Fuel goes in through an opening in the machine's right door, and it needs a lockable lid.

Measure u rearward from the front wall's front face, y outward from the centre plane, z up from the opening's lower edge. The opening spans u 28 to 130 and z 0 to 195. Its upper front corner is cut off from (28, 167) to (80, 195). The door's skin is at y 474.3. It turns round a corner of 10.3 mm outer radius on to a front face at u -14, which ends at y 415.

Two lift-off hinges have their axis at u -7, y 392. Their sockets, 30 mm high, start at z 45 and 130 and are welded on 7 mm ahead of the axis. The key lock has a 19 mm body, and its cam hooks behind the opening's rear edge, 32 mm from the lock's centre. The lid should open 90 degrees and stop there. Rain must run off. Two a year.

The hinges are on the front and the opening on the side, so the lid is an angle: one 2.28 mm DC01 sheet, laser-cut and bent once. Its inner bend radius is 10.3 mm, the same as the door's outer corner, so it lies flat on both faces.

The side leaf covers the opening with 28 mm to spare behind and 20 mm above and below, and rain runs past the gap. Its upper front corner is sloped like the opening's.

The front leaf reaches in to y 385, past the hinge axis at 392, and the sockets are welded to its inner face. Its edge is 7 mm beyond the axis, and the wall is 7 mm behind the axis. At 90 degrees the edge meets the wall, so the lid needs no separate stop.

The lock's hole is 19.2 mm, at u 98 and z 60, where the cam reaches the opening's edge.

CAD program (FreeCAD, mm):

```python
"""Right filler flap. x points forward: the front wall's front face is at x 207.88, so u is 207.88 - x.
The opening's lower edge is at z 965. The flap is drawn for the left side, at +y, and mirrored to the right, at -y."""

import math
import FreeCAD as App
import Part
from FreeCAD import Vector

X = Vector(1, 0, 0)
Y = Vector(0, 1, 0)
SHEET = 2.28
T16 = 15.88
BODY_Y = 472
WALL_X = 192
WALL_FRONT = WALL_X + T16
HINGE_OFF = 7
FLAP_X, FLAP_Z, FLAP_KNEE, FLAP_HEEL, FLAP_LOCK = 50, (945, 1180), ((205, 1133, 20), (120, 1180, 30)), 995, (110, 1025)
FLAP_HINGE_Y = 392
CAM_LOCK = 19


def outline(*corners):
    """A face, anticlockwise through corners (x, y) and rounded corners (x, y, radius)."""
    points = [Vector(c[0], c[1], 0) for c in corners]
    bends = []
    for i, corner in enumerate(corners):
        p = points[i]
        r = corner[2] if len(corner) == 3 else 0
        back = (points[i - 1] - p).normalize()
        ahead = (points[(i + 1) % len(points)] - p).normalize()
        half = back.getAngle(ahead) / 2
        length = r / math.tan(half)
        middle = p + (back + ahead).normalize() * (r / math.sin(half) - r)
        bends.append((p + back * length, middle, p + ahead * length, r))
    edges = []
    for i, (start, middle, end, r) in enumerate(bends):
        edges.append(Part.LineSegment(bends[i - 1][2], start).toShape())
        if r:
            edges.append(Part.Arc(start, middle, end).toShape())
    return Part.Face(Part.Wire(edges))


SKIN, DOOR_FRONT = BODY_Y + SHEET, WALL_FRONT + 2 * HINGE_OFF


def make_left_filler_flap():
    """Wide open, the edge behind its hinges meets the front wall."""
    (low, top), front, out, edge = FLAP_Z, DOOR_FRONT + SHEET, SKIN + SHEET, FLAP_HINGE_Y - HINGE_OFF

    # the bent sheet, seen from above
    section = outline(
        (front, edge),
        (front, out, 8 + 2 * SHEET),
        (FLAP_X, out),
        (FLAP_X, out - SHEET),
        (front - SHEET, out - SHEET, 8 + SHEET),
        (front - SHEET, edge),
    )
    section.translate(Vector(0, 0, low))
    flap = section.extrude(Vector(0, 0, top - low))

    # its outline from the side, in XZ
    side = outline((FLAP_X, low, 28), (front, low), (front, FLAP_KNEE[0][1]), *FLAP_KNEE, (FLAP_X, top, 12))
    side = side.rotated(Vector(0, 0, 0), X, 90)
    flap = flap.common(side.extrude(Y * out))

    # its outline from the front, in YZ
    end = outline((edge, FLAP_HEEL), (BODY_Y - 20, low, 20), (out, low), (out, top), (edge, top))
    end = end.rotated(Vector(0, 0, 0), Vector(1, 1, 1), 120)
    flap = flap.common(end.extrude(X * front))

    # cam lock
    x, z = FLAP_LOCK
    flap = flap.cut(Part.makeCylinder((CAM_LOCK + 0.2) / 2, SHEET + 2, Vector(x, out - SHEET - 1, z), Y))
    return flap.removeSplitter()


piece = make_left_filler_flap()

result = piece.mirror(Vector(0, 0, 0), Y)
Part.show(result)
```
